A bench tray sealer has its controls low at the front, where a standing operator reads and turns them. This part is the housing's front and top. Positions in mm: x from the mid-plane, y from the machine's front, z from the bench.

- It is welded to side walls at x = ±162, to a 3 mm floor (z 25 to 28, front edge at y = 3) and to a back plate at y 75 to 78 that ends at z = 144.
- Temperature controller: cut-out 71 x 29, bezel 76 x 34, body 55 deep behind the panel, to the left.
- Rotary switch: 22.3 hole with a notch 3.2 wide reaching 12.95 from the centre, 45 deep, to the right.
- A hand must pass between the console and a die at z = 222: leave 50 or more.
- Spills must not reach the wiring. The surface is wiped wet.
- 400 a year.

The panel has to face a standing operator and still leave depth for the controller. I slope it at 45 degrees, from z = 123 at the front to z = 166. The controller's rear corner then comes to y = 70, about 5 mm short of the back plate. The top at z = 166 leaves 56 mm under the die for the hand.

Front, slope, top and a 22 mm rear lip are one strip of 3 mm 304 sheet, folded three times. There is no seam on the faces that get wet, and the lip meets the back plate edge to edge for an unbroken weld. The front runs down to z = 25 and covers the floor's edge.

The bends have a 6 mm inside radius. They leave about 53 mm of flat on the slope, enough for the 34 mm bezel. Both openings are laser cut, the controller's at x = −97 and the switch's at x = 119, so the two bodies stay well apart inside.

Clamped in dry, the controller and the switch would let spills through to the wiring. Their openings lie in the face that is wiped wet, the controller's bezel laps its cut-out by only 2.5 mm a side, and the switch's 30 mm head laps the end of its notch by 2 mm. So I have both bedded in neutral-cure silicone sealant: an unbroken bead round each opening, outside the notch, smoothed off round the edge once the part is home and left a day to cure. A 1 mm gasket under the bezel would keep the controller's clamp from catching, as it fits a 3 mm panel only; the sealant squeezes out and takes no such room. To change either part, the bead is cut with a thin blade.

The part in CadQuery (millimetres):

```python
"""Console."""

import cadquery as cq

PLATE = 3
HALF_W = 165
FOOT_H = 25
INSIDE = HALF_W - PLATE
CONSOLE_KNEE, CONSOLE_Z, CONSOLE_R, CONSOLE_D = 123, 166, 6, 78
CONSOLE_SLOPE = CONSOLE_Z - CONSOLE_KNEE  # at 45 degrees
CONSOLE_LIP = 22
CONTROLLER_X = -97
CONTROLLER_CUT = (71, 29)
SWITCH_X, SWITCH_HOLE = 119, 22.3  # 22 mm panel hole with its notch
PANEL = cq.Plane(
    origin=(0, CONSOLE_SLOPE / 2, CONSOLE_KNEE + CONSOLE_SLOPE / 2),
    xDir=(1, 0, 0),
    normal=(0, -1, 1),
)

# everything behind and below the lip is open
opening = (
    cq.Workplane("XY")
    .box(2 * INSIDE, CONSOLE_D / 2, CONSOLE_Z - CONSOLE_LIP - FOOT_H, centered=(True, False, False))
    .translate((0, CONSOLE_D / 2, FOOT_H))
)

console = (
    cq.Workplane("YZ")
    .polyline([
        (CONSOLE_D, FOOT_H),
        (CONSOLE_D, CONSOLE_Z),
        (CONSOLE_SLOPE, CONSOLE_Z),
        (0, CONSOLE_KNEE),
        (0, FOOT_H),
    ])
    .close()
    .extrude(INSIDE, both=True)
    .edges("|X and (not <Z)")
    .fillet(CONSOLE_R + PLATE)
    .faces("<Z or <X or >X")
    .shell(-PLATE)
    .cut(opening)
)

# the controller's bezel and the switch's head are bedded in silicone sealant, against spills
console = (
    console.copyWorkplane(cq.Workplane(PANEL))
    .moveTo(CONTROLLER_X, 0)
    .rect(*CONTROLLER_CUT)
    .cutBlind(-PLATE)
    .moveTo(SWITCH_X, 0)
    .circle(SWITCH_HOLE / 2)
    .cutBlind(-PLATE)
    .moveTo(SWITCH_X, 12.95 / 2)
    .rect(3.2, 12.95)
    .cutBlind(-PLATE)
)

result = console
```
